The lifting bar of a pool robot is also a float that holds its handle upright in water. It is hollow and sealed, in two halves that meet on its upright middle plane. Both halves are this part, so we need 40,000 a year.

Heights are from the handle's pivot axis. Two arms stand with inner faces 192 mm either side of centre. Each has a socket 24.6 × 28.6 mm, centred 194 up, with its floor 197 mm from centre. Two 3.5 mm screws come through each floor, 7.5 mm either side of the middle plane and 194 up.

The handle swings over lids that reach 162 mm from the pivot. Stay inside 265 mm, and 30 mm either side of the middle plane.

A bare hand lifts the robot full of water: 200 N upward on the whole bar. The joint must stay tight at 2 m depth, in chlorinated water and sun.

A sealed float needs a joint that cannot leak, so I mould ASA halves and weld them by ultrasound.

One tool makes both halves. On one side of centre the rim has a tongue 1.2 mm high with a small melting ridge; on the other it has the matching rebate. Turned half round, two copies fit. Tongues that ended square at centre would only touch there, on the top and the underside, with no ridge to melt, and would leave an unwelded path 2.4 mm high. So tongue and rebate change over on a 45° slope, 1.2 mm to either side of centre, and the ridge runs on up the slope to 0.5 mm past centre. There the ridges of the two halves overlap by 1 mm, so that one unbroken weld joins the halves. A peg and a hole, 120 mm from centre, line them up.

The bar is 368 mm long and 46 deep when joined. Its ends are deep for buoyancy, and a recess in the underside gives room for the hand. There the section is 27 mm high with walls of about 2.5. A 200 N lift over a 100 mm hand gives 100 N × (195 − 25) mm = 17 N m, or about 10 MPa.

Half a tenon at each end enters the arm by 5 mm and takes one screw. The screw bosses lie in closed plastic, so the screws do not open the float.

CAD program (build123d, mm):

```python
"""Float half, drawn lying down: x runs along the bar from its centre, y up from the handle's pivot axis, z outward from the middle plane."""

import math
from build123d import *

WALL = 2.5
DRAFT = 0.7
PILOT = 2.7
BAR_X, BAR_CROWN, BAR_END, GRIP_MOUTH, GRIP_ROOF = 184, 243, (165, 225), (94, 178), (53, 216)
BAR_ROWS = [(0, 0, 0, 0), (7, 0.6, 0.3, 0.3), (14, 2.8, 1.4, 1), (19.5, 7.2, 4, 2.2), (23, 13.5, 7, 4.5)]  # depth; inset of top, underside, end
BAR_ROOM = [(0, 2.5, 2.5, 2.5), (7, 3.1, 2.8, 2.8), (13.3, 5.1, 3.8, 3.5), (18, 9, 6, 4.6), (20.5, 13.8, 8.2, 6)]
TENON_Z, TENON_W, TENON_H, TENON_END, TENON_SCREW, BAR_PIN = 194, 24, 28, 197, 7.5, (120, 206)
WELD_INSET, WELD_W, WELD_STEP, DIRECTOR_W, DIRECTOR_H, DIRECTOR_LAP = 1.15, 1, 1.2, 0.7, 0.35, 0.5


def lean(height, draft=DRAFT):
    return abs(height) * math.tan(math.radians(draft))


def cone(d, start, end, draft=DRAFT, at=(0, 0)):
    plane, height = Plane((*at, start), x_dir=(1, 0, 0), z_dir=(0, 0, end - start)), abs(end - start)
    return Solid.make_cone(d / 2, d / 2 - lean(height, draft), height, plane) if draft else Solid.make_cylinder(d / 2, height, plane)


def pin(d, start, end, at=(0, 0)):
    return cone(d, start, end, 0, at)


def cross_pin(d, start, end):
    way = Vector(end) - Vector(start)
    return Solid.make_cylinder(d / 2, way.length, Plane(start, z_dir=way))


def prism(sketch, start, end, draft=DRAFT):
    with BuildPart() as body:
        extrude(sketch, abs(end - start), taper=draft)
        if end < start:
            mirror(about=Plane.XY, mode=Mode.REPLACE)
    return body.part.moved(Pos(0, 0, start))


def slab(length, width, start, end, at=(0, 0), r=0, draft=DRAFT):
    with BuildSketch() as outline:
        with Locations(at):
            RectangleRounded(length, width, r) if r else Rectangle(length, width)
    return prism(outline.sketch, start, end, draft)


def cut(*tools):
    add(list(tools), mode=Mode.SUBTRACT)


def beyond(plane, body):
    """What lies of a body on the side that the plane faces."""
    with BuildPart() as trimmed:
        add(body)
        split(bisect_by=plane, keep=Keep.TOP)
    return trimmed.part


def rim(part, top=True):
    """The outer edges of a body's highest or lowest face."""
    return part.faces().sort_by(Axis.Z)[-1 if top else 0].outer_wire().edges()


def bar_section(depth, top, bottom, end):
    x, shift = BAR_X - end, 0.45 * bottom
    low = [(x, BAR_END[0] + bottom), (GRIP_MOUTH[0] + shift, GRIP_MOUTH[1] + bottom), (GRIP_ROOF[0] + shift, GRIP_ROOF[1] + bottom)]
    with BuildSketch(Plane.XY.offset(depth)) as section:
        with BuildLine():
            ThreePointArc((-x, BAR_END[1] - top), (0, BAR_CROWN - top), (x, BAR_END[1] - top))
            Polyline((x, BAR_END[1] - top), *low, *[(-u, v) for u, v in low[::-1]], (-x, BAR_END[1] - top))
        make_face()
        corners = section.vertices().sort_by(lambda v: abs(v.X))
        fillet(corners[:2], 36)
        fillet(corners[2:4], 16)
        fillet(corners[4:], 5)
    return section.sketch


def bar_body(rows):
    with BuildPart() as body:
        loft([bar_section(*row) for row in rows])
    return body.part


def tenon_pilot(side, reach):
    return cross_pin(PILOT, (side * (TENON_END - 12), TENON_Z, TENON_SCREW), (side * reach, TENON_Z, TENON_SCREW))


def weld_band(inset, width, side):
    """A strip that runs inside the outline of the float's seam, on one side of the middle."""
    with BuildSketch() as outline:
        add(bar_section(*BAR_ROWS[0]))
        with Locations(*[(end * (TENON_END - 10), TENON_Z) for end in (-1, 1)]):
            Rectangle(20, TENON_H)
    with BuildSketch() as band:
        offset(outline.sketch, -inset, mode=Mode.ADD)
        offset(outline.sketch, -inset - width, mode=Mode.SUBTRACT)
        with Locations((side * TENON_END, TENON_Z)):
            Rectangle(2 * TENON_END, 200, mode=Mode.INTERSECT)
    return band.sketch


floor, roof = BAR_ROOM[-1][0], TENON_W / 2 - WALL
with BuildPart() as half:
    add(bar_body(BAR_ROWS))
    fillet(rim(half.part), 4)
    for side in (-1, 1):
        with BuildPart() as tenon:
            add(slab(20, TENON_H, 0, TENON_W / 2, (side * (TENON_END - 10), TENON_Z)))
            fillet(rim(tenon.part).filter_by(Axis.X), 3)
    cut(bar_body(BAR_ROOM))
    for side in (-1, 1):
        cut(slab(20, TENON_H - 2 * WALL, 0, roof, (side * (TENON_END - WALL - 10), TENON_Z)))
        add(slab(13, 7.4, roof + 1, TENON_SCREW - 3.5, (side * (TENON_END - 7.5), TENON_Z)))
        cut(tenon_pilot(side, TENON_END + 1))
    # Step joint: a tongue with an energy director on one side of the middle, its rebate on the other. The director melts in the weld
    # They change over on a slope of 45 degrees. The director runs up it and past the middle, where it overlaps the other half's
    cut(beyond(Plane((0, 0, 0), z_dir=(-1, 0, -1)), prism(weld_band(WELD_INSET - 0.1, WALL, -1), 0, WELD_STEP, 0)))
    add(beyond(Plane((0, 0, 0), z_dir=(1, 0, 1)), prism(weld_band(WELD_INSET, WELD_W, 1), 0, -WELD_STEP, 0)))
    director = prism(weld_band(WELD_INSET + (WELD_W - DIRECTOR_W) / 2, DIRECTOR_W, 1), -WELD_STEP, -WELD_STEP - DIRECTOR_H, 35)
    director, climb = beyond(Plane((WELD_STEP, 0, 0), z_dir=(1, 0, 0)), director), WELD_STEP + DIRECTOR_LAP
    add(director)
    add([Solid.extrude(end, (-climb, 0, climb)) for end in director.faces().sort_by(Axis.X)[:2]])
    add([cone(4.2, floor + 1, -3, at=BAR_PIN), cone(7.6, floor + 1, 0, at=(-BAR_PIN[0], BAR_PIN[1]))])
    cut(pin(4, 0, floor, (-BAR_PIN[0], BAR_PIN[1])))

result = half.part
```
